One retaining part for every 40 mm shaft end on a lifting machine:

- Eight ends of pins and guide bars, flush with the plates that hold them. Most holes are 40 mm round; one bar floats in slots 42.4 mm high.
- Two rear axle ends, each 1 mm short of the wheel bearing's inner ring. That ring is 40 mm inside and 56 mm outside; the outer race beyond it turns.
- Every shaft has an M10 thread in its end.
- Load: almost none on the pins. On an axle, up to about 4 kN of side thrust when the laden wheels skid.
- It must come off with hand tools, and lie low. Outdoors.
- 1,500 a year.

A single size for all ten places saves stock and mix-ups, and a plain disc can go on either way round. It is laser cut from 4 mm S355 and zinc plated.

The diameter is settled by two neighbours. It must cover the 42.4 mm slot and must stay inside the 56 mm bearing ring, or it would rub on the turning race. At 54 mm it laps the slot by 5.8 mm at top and bottom with the bar centred, and a 40 mm shaft by 7 mm all round. The 11 mm hole takes the M10 screw.

On the pins the disc lies flat on shaft and plate and hardly works. On the axles it bridges the 1 mm gap and clamps the ring. There 4 mm is thin: full screw tension or a hard skid may dish it until it rests on the shaft. I accept that for one common part, with a lightly drawn screw and thread locker, to be tested.

CAD program (OpenSCAD, mm):

```openscad
// Big pin cap.

$fn = 96;

CLEAR = 11;  // ISO 273 hole
CAP_D = 54;
CAP_T = 4;
eps = 0.01;


module cap() {
    difference() {
        cylinder(d = CAP_D, h = CAP_T);
        translate([0, 0, -eps])
            cylinder(d = CLEAR, h = CAP_T + 2 * eps);
    }
}


cap();
```
